Four of these tie the front and rear uprights of a robot's tower frame together, two on each side, at mid height and at the top. The uprights are 25 mm square steel tubes with their centres 139.5 mm apart. The rail runs level between their facing sides and is welded to both. A flat plate lies on the top pair and cables pass beside the lower pair, so nothing may stand out beyond the faces of the uprights.

When someone shoves the tower forward or back, each end of a rail has to take up to 12 N m of bending, in opposite senses. The welds close both ends, and the finished frame is then powder-coated in an oven. We build 120 robots a year, so 480 rails.

The clear distance between the uprights is 139.5 − 25 = 114.5 mm, and that is the sawn length. I use the same 25 × 25 × 2 mm S235 tube as the uprights. Its faces come flush with theirs, and one stock size serves the whole frame. Bending is no problem: 12,000 N mm on a section modulus of about 1,200 mm³ is 10 MPa.

Welded shut, the rail would trap air that expands in the oven and blows through the weld or the coat. One 4 mm hole lets it out. It is in the lower wall, where it doesn't show and no dirt falls in, and at mid length, where the bending changes sign and is close to nothing.

The part in CadQuery (millimetres):

```python
"""Side rail."""

import cadquery as cq

BACK_Y = -160
WALL = 3
FIELD_DEPTH = 10
TUBE = 25
TUBE_WALL = 2
TUBE_R = 3
FRAME_YS = (-325, BACK_Y - FIELD_DEPTH - WALL - TUBE / 2)


def square_tube(length):
    """Along x, about its middle."""
    bore = TUBE - 2 * TUBE_WALL
    outer = cq.Workplane("XY").box(length, TUBE, TUBE).edges("|X").fillet(TUBE_R)
    inner = cq.Workplane("XY").box(length, bore, bore).edges("|X").fillet(TUBE_R - TUBE_WALL)
    return outer.cut(inner)


SIDE_RAIL_L = FRAME_YS[1] - FRAME_YS[0] - TUBE
VENT_D = 4

vent = (
    cq.Workplane("XY", origin=(0, 0, -TUBE / 2))
    .circle(VENT_D / 2)
    .extrude(TUBE_WALL + 1)
)
rail = square_tube(SIDE_RAIL_L).cut(vent)

result = rail
```
